When a placing machine changes nozzles, its rack grips each nozzle by this part. Heights count down from the part's top face.

- The rack's slot is 10.5 mm wide and traps a flange 16 mm across from above and below. The nozzle must not turn in the slot.
- The top face lies against a steel shoulder 10 mm across.
- A steel spigot, 6.4 mm across and 3.3 mm long, hangs from that shoulder. Its top 1.2 mm is necked to 5.6 mm.
- A spring, 4 mm outside, stands under the spigot and must move freely.
- The rack pulls down with up to 10 N, and pushes up with up to 30 N.
- The part must never come loose from the steel.
- 5,000 a year, from a tool without side slides.

Never coming loose rules out a clip or a push fit, so the collar is moulded in ABS directly onto the spigot. Plastic fills the 5.6 mm neck and forms a ring of about 7.5 mm² that carries the 10 N pull at 1.3 MPa. The upward push goes straight into the steel shoulder through the top face.

The flange is 16 mm across and 1.6 mm thick. Below it an 11.8 mm boss would be too wide for the slot; two flats, 10.2 mm apart, let it enter and keep it from turning. One-millimetre edges at the bottom help it find the slot.

The boss reaches down to 5.8 mm. Under the spigot the hole narrows to 4.5 mm, which clears the spring by 0.25 mm all round and puts a lip beneath the steel. Boss and hole have 1° of draft and the flats about 0.7°, so the tool opens along the axis.

The part in build123d (millimetres):

```python
"""Collar. Hangs from z = 0. The host's rack holds it by the flange and the two flats."""

from math import radians, tan
from build123d import *

LEAD_IN = 0.3
BASE_SPIGOT_D = 6.4
BASE_SPIGOT_H = 3.3
COLLAR_D, COLLAR_FLANGE_H, COLLAR_H, COLLAR_BOSS_D, COLLAR_AF, COLLAR_EDGE_R, COLLAR_DRAFT = 16, 1.6, 5.8, 11.8, 10.2, 1, 1
ANCHOR_D, ANCHOR_W, COLLAR_HOLE_D = 5.6, 1.2, 4.5  # the collar is moulded into a groove of the spigot


def half_section(points):
    """The sketch that a round piece is revolved from: (radius, height) corners."""
    with BuildSketch(Plane.XZ) as section:
        Polygon(*points, align=None)
    return section.sketch


def spigot_corners(top):
    """The base's spigot, which hangs from the height top, from its foot upward."""
    spigot, anchor, foot = BASE_SPIGOT_D / 2, ANCHOR_D / 2, top - BASE_SPIGOT_H
    return [(spigot - LEAD_IN, foot), (spigot, foot + LEAD_IN), (spigot, top - ANCHOR_W), (anchor, top - ANCHOR_W), (anchor, top)]


lean = tan(radians(COLLAR_DRAFT))
slant = (COLLAR_H - COLLAR_FLANGE_H) * lean
with BuildPart() as collar:
    revolve(half_section([(0, -COLLAR_FLANGE_H), (COLLAR_BOSS_D / 2, -COLLAR_FLANGE_H), (COLLAR_BOSS_D / 2 - slant, -COLLAR_H), (0, -COLLAR_H)]), Axis.Z)
    fillet(collar.edges().group_by(Axis.Z)[0], COLLAR_EDGE_R)
    with BuildSketch(Plane.XZ) as flats:
        Polygon((-COLLAR_AF / 2, 0), (slant - COLLAR_AF / 2, -COLLAR_H - LEAD_IN), (COLLAR_AF / 2 - slant, -COLLAR_H - LEAD_IN), (COLLAR_AF / 2, 0), align=None)
        fillet(flats.vertices().group_by(Axis.Y)[0], COLLAR_EDGE_R)
    extrude(amount=COLLAR_D, both=True, mode=Mode.INTERSECT)
    with BuildSketch():
        Circle(COLLAR_D / 2)
    extrude(amount=-COLLAR_FLANGE_H)
    hole, floor = COLLAR_HOLE_D / 2, -BASE_SPIGOT_H
    revolve(half_section([(0, -COLLAR_H), (hole + (COLLAR_H + floor) * lean, -COLLAR_H), (hole, floor), *spigot_corners(0), (0, 0)]), Axis.Z, mode=Mode.SUBTRACT)

result = collar.part
```
